Eight sprung wires in an RJ45 socket need a carrier that locates them on their circuit board. Measure z from the board's top and y from the socket's face, in mm.

- Wires: 0.5 diameter, pitch 1.02, slid on from the front. Each has a leg at z 0.45, a hairpin of centreline radius 1.05 about y 2.7, z 1.5, and an arm rising rearward, at 10 and then 27 degrees.
- Arm tips: upper edge at y 9.24, z 5.39 at rest. They are formed 3 degrees steeper and must be held down there; a plug sinks them by about 1.
- Tails enter the board at y 8.9 and 11.1, alternately.
- Board: 1.2 thick, with two 1.1 holes at x ±4.75, y 6.
- Room: 9.3 wide, y 1.2 to 12.4, up to z 7, but only to z 2.9 in front of y 8.4, where the plug comes. Below z 1.0 it is 12.0 wide and can guide the carrier.
- Neighbouring wires must withstand 1,000 V.
- The carrier goes through soldering with the board. V-0.

Soldering heat decides the material: PBT-GF30 V0, injection moulded, with a slide for the comb.

The wires wrap round a nose 2.6 mm high. Grooves 0.62 mm wide leave ribs of 0.40 mm between the bends, which keep neighbours apart. The grooves are 0.8 mm deep, so the hairpins and legs have room to flex. Behind y 8 they narrow to 0.46 mm and grip the 0.5 mm legs, so the wires stay on until they are soldered.

At the rear a comb takes the tips. Its roof at z 5.39 holds the arms down against their 3 degrees of preload. The comb's slots lean square to the arms, so a tip that sinks stays between the teeth: 0.5 mm of it is inside, with 0.3 mm free beyond.

Two 1.18 mm pegs press into the 1.1 mm holes. Side soles, 0.9 mm thick, run in the guides with 0.1 mm of play above.

The part in FreeCAD (millimetres):

```python
"""Holder. Heights count from 2.6 below the board's top, which is at BOARD_TOP; y runs from the socket's face to the rear."""

from math import cos, radians, sin, tan
import FreeCAD as App
import Part
from FreeCAD import Vector


def turned(x, y, angle):
    """The vector (x, y), turned by the angle in degrees."""
    c, s = cos(radians(angle)), sin(radians(angle))
    return Vector(x * c - y * s, x * s + y * c, 0)


PLAY = 0.1
PITCH = 1.02
PIN_X = {pin: (4.5 - pin) * PITCH for pin in range(1, 9)}
BAY_W = 9.3
BOARD_Z = 1.4
BOARD_T = 1.2
TONGUE_W = 11.8
PEG_HOLE = 1.1
BOARD_TOP = BOARD_Z + BOARD_T
WIRE, BEND_R, BEND_Y, RISE = 0.5, 1.05, 2.7, 27
LEAD, LEAD_L, KINK_R = 10, 2.3, 2  # the arm starts flatter, so that it stays under the plug's body
LEG_Z = 3.05
ARM = 4.5
BEND_Z = LEG_Z + BEND_R
KINK = Vector(BEND_Y, BEND_Z, 0) + turned(LEAD_L, BEND_R + KINK_R, LEAD)  # the kink's centre, seen from the side
TIP = KINK + turned(ARM, WIRE / 2 - KINK_R, RISE)  # the tip's upper edge, which bears on the comb's roof
HOLDER_W, GROOVE_W = BAY_W - 2 * PLAY, 0.62
HOLDER_TOP, GROOVE_DEPTH = 5.2, 0.8  # low ribs, so that they fill
HOLDER_END, COMB_REAR, COMB_TOP, TIP_GAP, SOLE_T = 11.7, 11.1, 8.9, 0.3, 0.9
GRIP_Y, GRIP_W = 8, WIRE - 0.04  # behind this the legs are pressed into their grooves
PEG_D, PEG_L, PEGS = PEG_HOLE + 0.08, 1.1, [(-4.75, 6), (4.75, 6)]


def comb_line(beyond):
    """A line square to the arms, so far beyond their tips: its ends at the comb's foot and roof."""
    y = TIP.x + beyond / cos(radians(RISE))
    return (y + (TIP.y - HOLDER_TOP) * tan(radians(RISE)), HOLDER_TOP), (y, TIP.y)


def slab(points, width, nose=None):
    """A side profile of (y, z) points, centred on x = 0; an arc through the nose closes it, or else a line."""
    corners = [Vector(-width / 2, y, z) for y, z in points]
    if nose:
        closing = Part.Arc(corners[-1], Vector(-width / 2, *nose), corners[0])
    else:
        closing = Part.LineSegment(corners[-1], corners[0])
    wire = Part.Wire(Part.makePolygon(corners).Edges + [closing.toShape()])
    return Part.Face(wire).extrude(Vector(width, 0, 0))


height, (foot, brow) = HOLDER_TOP - BOARD_TOP, comb_line(TIP_GAP - GROOVE_DEPTH)
middle = BOARD_TOP + height / 2

# Round nose; the comb leans so that the tips stay in it as they sink
holder = slab(
    [(BEND_Y, BOARD_TOP), (HOLDER_END, BOARD_TOP), (HOLDER_END, HOLDER_TOP), (COMB_REAR, COMB_TOP),
     (brow[0], COMB_TOP), brow, foot, (BEND_Y, HOLDER_TOP)],
    HOLDER_W,
    nose=(BEND_Y - height / 2, middle),
)

# For each contact a groove round the nose and a slot in the comb
groove = slab(
    [(BEND_Y, BOARD_TOP + GROOVE_DEPTH), (GRIP_Y, BOARD_TOP + GROOVE_DEPTH), (GRIP_Y, BOARD_TOP), (0, BOARD_TOP),
     (0, HOLDER_TOP), (GRIP_Y, HOLDER_TOP), (GRIP_Y, HOLDER_TOP - GROOVE_DEPTH), (BEND_Y, HOLDER_TOP - GROOVE_DEPTH)],
    GROOVE_W,
    nose=(BEND_Y - height / 2 + GROOVE_DEPTH, middle),
)
slot = slab([brow, foot, *comb_line(TIP_GAP)], GROOVE_W)
for x in PIN_X.values():
    holder = holder.cut(groove.translated(Vector(x, 0, 0))).cut(slot.translated(Vector(x, 0, 0)))

# Narrow grooves that grip the legs, soles that slide into the housing, and pegs pressed into the board
for x in PIN_X.values():
    corner = Vector(x - GRIP_W / 2, GRIP_Y, LEG_Z + WIRE / 2 - GROOVE_DEPTH)
    holder = holder.cut(Part.makeBox(GRIP_W, HOLDER_END, GROOVE_DEPTH, corner))
soles = [
    Part.makeBox((TONGUE_W - HOLDER_W) / 2, HOLDER_END - BEND_Y, SOLE_T, Vector(x, BEND_Y, BOARD_TOP))
    for x in (-TONGUE_W / 2, HOLDER_W / 2)
]
pegs = [Part.makeCylinder(PEG_D / 2, PEG_L, Vector(x, y, BOARD_TOP - PEG_L)) for x, y in PEGS]
holder = holder.multiFuse(soles + pegs).removeSplitter()

peg_ends = [edge for edge in holder.Edges if edge.BoundBox.ZMax < BOARD_TOP - PEG_L + 0.01]
result = holder.makeChamfer(2 * PLAY, peg_ends)
Part.show(result)
```
